To hold an etch chamber at 0.25 to 3 Torr, a butterfly flap turns through 90° in the 50 mm bore of the pump line; each of the 60 machines built a year has one. It is carried by an 8 mm spindle across the bore's middle, which is cut down to a flat 0.75 mm beyond its own axis and has two M3 threads 11 mm either side of the centre. The flap meets fluorine-bearing etch gas, goes in through the open end of the bore, and must survive the pump being opened onto a vented chamber while it is shut, which puts up to 0.1 MPa on one face.

The flap need not seal, because it holds the pressure by throttling. It only has to leave a small, even gap. A flat disc of 49.6 mm does that: the 0.2 mm all round is 31 mm² of leak, or 1.6% of the bore.

I cut it by laser from 1.5 mm 304L sheet, which stands the etch gas without a coating. Half the thickness equals the flat's 0.75 mm offset, so the disc's middle plane lies on the spindle's axis. The square edge is no obstacle when it turns, as the disc's diagonal is only 0.02 mm more than its diameter.

The worst load bends each half about the spindle: 0.1 x 2 x 24.8³ / 3 = 1020 Nmm. Across the two screw holes 42.8 mm of width is left, so the stress is 1020 / (42.8 x 1.5² / 6) = 64 MPa, well below yield.

The holes are 3.4 mm for M3 screws. Their play lets the fitter centre the disc in the bore before tightening.

CAD program (OpenSCAD, mm):

```openscad
// Throttle vane.

$fn = 96;

T = 1.5;  // sheet thickness
CLEAR_3 = 3.4;
VANE_D = 49.6;
VANE_SCREWS = [[-11, 0], [11, 0]];

difference() {
    cylinder(d = VANE_D, h = T, center = true);
    for (at = VANE_SCREWS)
        translate(at)
            cylinder(d = CLEAR_3, h = 2 * T, center = true);
}
```
